- Cools the LED of a fanless projector and carries the lamp parts.
- Datum: the mounting face, with the light axis as centre; x and y lie in the face.
- LED: a 20 mm aluminium star, 1.6 mm thick, two M2.5 × 6 screws at x = ±9.5, y = 0.
- Lens holder: two more M2.5 × 6 screws at x = ±18, y = 0, through 2 mm ears.
- Three plastic posts end on the face at (−16, −15.2), (−16, 15.2) and (23, 7.6). Screws of 2.2 mm, with 4.2 mm heads, enter them from the far side.
- Heat: 2 W at most. Keep the rise over the air around it under 25 K.
- Room: inside a ball of 52.8 mm radius, centred 14 mm above the face; a board stands beyond y = −28.
- 100,000 a year.

With no fan, surface does the cooling. A finned aluminium extrusion gives plenty of it cheaply, and one section serves any length: sawn at 56 mm, anodised, drilled and tapped.

The section is 40 mm wide and 22 high, with a 4 mm base and six fins. Its outline is about 250 mm round the fins, so the length gives some 140 cm². At 8 W/m²K, 2 W raises it by 2 / (8 × 0.014) = 18 K.

The fins taper from 2 to 1.2 mm and stand 7.6 mm apart. This spacing puts every hole midway between two fins, at y = 0, 7.6 and ±15.2. Between their rounded roots the floor is about 4.6 mm wide, so the 4.2 mm heads sit flat.

The base gives the M2.5 screws 4 mm of thread. The post holes are plain, 2.5 mm wide.

The model, in FreeCAD:

```python
"""Heat sink."""

import FreeCAD as App
import Part
from FreeCAD import Vector

CLEAR = 2.5
LAMP_POSTS = [(-16, -15.2), (-16, 15.2), (23, 7.6)]
SINK_L = 56
SINK_W = 40
SINK_H = 22
SINK_BASE = 4
FINS = 6
STAR_SCREWS = [(-9.5, 0), (9.5, 0)]
HOLDER_SCREWS = [(-18, 0), (18, 0)]


def sink_section():
    pitch = (SINK_W - 2) / (FINS - 1)
    points = [(-SINK_W / 2, 0)]
    for i in range(FINS):
        y = (i - (FINS - 1) / 2) * pitch
        points += [(y - 1, -SINK_BASE), (y - 0.6, -SINK_H), (y + 0.6, -SINK_H), (y + 1, -SINK_BASE)]
    return points + [(SINK_W / 2, 0)]


def hole(x, y, diameter):
    return Part.makeCylinder(diameter / 2, SINK_BASE + 2, Vector(x, y, -SINK_BASE - 1))


points = [Vector(-SINK_L / 2, y, z) for y, z in sink_section()]
section = Part.Face(Part.makePolygon(points + points[:1]))
sink = section.extrude(Vector(SINK_L, 0, 0))

# fin tips and roots
edges = []
for e in sink.Edges:
    center = e.CenterOfMass
    if e.BoundBox.XLength > SINK_L / 2 and (
        center.z < -SINK_BASE - 1 or abs(center.y) < SINK_W / 2 - 1
    ):
        edges.append(e)
sink = sink.makeFillet(0.5, edges)

holes = [hole(x, y, 2.5) for x, y in STAR_SCREWS + HOLDER_SCREWS]  # M2.5
holes += [hole(x, y, CLEAR) for x, y in LAMP_POSTS]
sink = sink.cut(holes)

result = sink
Part.show(result)
```
